- Closes the top of a grease-filled gear case in a robot's wrist.
- Datum: the large gear's axis.
- The case's outside is a 147 mm circle round the axis joined to a 33 mm circle at y = −76.5, with three 9 mm lugs on a 77.5 mm radius at 90, 242 and 298 degrees. An M3 screw passes through each lug.
- A tilting shaft comes up through the middle and stays within a 40 mm circle.
- With the lid on, a 3 mm gauge pin must reach a hole in the gear at a radius of 32.8 mm.
- The gear has open holes from a radius of 41 mm outward, which throw grease.
- Gear top 4.2 mm and pinion shaft 1.5 mm below the lid.
- Needed: 300 a year.

This is a flat cover without load, so it is laser cut from 1.5 mm aluminium 5052 and tumbled to take off the burrs. Its outline repeats the case's, so it covers the rim all round and shares the three screws.

The only real choice is the middle opening. The shaft alone would be content with 40 mm. The gauge pin needs a radius of at least 34.3 mm, and the gear's holes begin at 41 mm. An opening 72 mm across lies between the two: the pin enters with 1.7 mm to spare, and the lid still overlaps the solid part of the gear by 5 mm, ahead of the holes that throw grease.

The plate stays flat, without ribs or a rim, so nothing hangs down toward the pinion's shaft.

The part in FreeCAD (millimetres):

```python
"""Gear lid."""

import FreeCAD as App
import Part
from FreeCAD import Vector
from math import cos, radians, sin

MODULE = 1
GEAR_TEETH = 136
PINION_TEETH = 17
GEAR_CENTRES = MODULE * (GEAR_TEETH + PINION_TEETH) / 2
PAN_WALL = 2
PAN_ROOM = 2.5
PAN_SCREW_R = 77.5
PAN_LUG_D = 9
LID_T = 1.5
LID_BORE = 72
THREADS = {2: (0.4, 2.4, 3.8, 1.5), 2.5: (0.45, 2.9, 4.5, 2), 3: (0.5, 3.4, 5.5, 2.5), 4: (0.7, 4.5, 7, 3), 5: (0.8, 5.5, 8.5, 4), 6: (1, 6.6, 10, 5), 8: (1.25, 9, 13, 6)}


def polar(r, angle):
    return Vector(r * cos(radians(angle)), r * sin(radians(angle)), 0)


PAN_SCREWS = [polar(PAN_SCREW_R, angle) for angle in (90, 242, 298)]

GEAR_R, PINION_R = MODULE * (GEAR_TEETH / 2 + 1), MODULE * (PINION_TEETH / 2 + 1)


def gear_room(height, wall=0):
    """The room round both gears, grown by a wall."""
    gear = Part.makeCylinder(GEAR_R + PAN_ROOM + wall, height)
    pinion = Part.makeCylinder(PINION_R + 2 * PAN_ROOM + wall, height, Vector(0, -GEAR_CENTRES, 0))
    return gear.fuse(pinion)


def make_gear_lid():
    lugs = [Part.makeCylinder(PAN_LUG_D / 2, LID_T, p) for p in PAN_SCREWS]
    lid = gear_room(LID_T, PAN_WALL).fuse(lugs).removeSplitter()
    holes = [Part.makeCylinder(THREADS[3][1] / 2, LID_T, p) for p in PAN_SCREWS]
    bore = Part.makeCylinder(LID_BORE / 2, LID_T)
    return lid.cut(holes + [bore])


result = make_gear_lid()
Part.show(result)
```
